This upright joins the upper and lower members of a small vehicle's welded frame, near the driven wheels.

Requirements, with heights from the floor:
- Above it is a 25 mm square steel tube, underside at 285 mm.
- Below it is a 40 x 40 x 3 steel angle, whose flat top leg lies at 145 mm.
- The wheel's axle is held in that angle's upright leg, 125 mm up. The leg hangs flush with one side of the post, and the axle lies 7.5 mm behind the post's middle. At worst one post takes 750 N upward from it, and 135 N fore and aft at axle height.
- On one side of each wheel the angle also keeps the motor's housing from turning, against 27 N m at most.
- The vehicle is used indoors on floors that may be damp.
- Thirty are needed a year.

The gap is 285 - 145 = 140 mm, so the post is a 140 mm length of 25 x 25 x 1.5 square tube in S235, sawn square. It is as wide as the tube above and fits on the 40 mm leg below.

The fore-and-aft force acts 20 mm below the post's foot. If a single post took it alone as a cantilever, it would see 135 x 160 = 21.6 N m on a section of about 1 cm³, or 22 MPa. The 750 N adds 5 MPa of compression. It also acts 11 mm to the side of the post's middle and 7.5 mm behind it, and this bending, 750 x (11 + 7.5) = 13.9 N m, adds 14 MPa at one corner. The motor's 27 N m would add 27 MPa if the same post took it alone. That makes 68 MPa in all. Steel of 235 MPa yield is ample, and a thinner wall would only be harder to weld.

Welding both ends all round shuts the air in, and it expands as the last bead closes. A 3 mm hole through one wall at mid-height lets it out.

Bare S235 rusts over damp floors, so the frame is painted after welding. The paint doesn't reach the inside of the post, so a dab of sealant then closes the hole.

CAD program (build123d, mm):

```python
"""Post. It stands on z = 0, which is 145 above the floor."""

from build123d import *

TUBE, TUBE_WALL, TUBE_R = 25, 1.5, 2
POST_L = 140
VENT = 3  # lets the hot air out of a post that is welded shut


def square_tube(plane):
    with BuildSketch(plane) as sketch:
        RectangleRounded(TUBE, TUBE, TUBE_R)
        RectangleRounded(TUBE - 2 * TUBE_WALL, TUBE - 2 * TUBE_WALL, TUBE_R - TUBE_WALL, mode=Mode.SUBTRACT)
    return sketch.sketch


with BuildPart() as post:
    extrude(square_tube(Plane.XY), POST_L)
    with Locations(Plane.ZX.offset(TUBE / 2) * Pos(POST_L / 2, 0)):
        Hole(VENT / 2, 2 * TUBE_WALL)

result = post.part
```
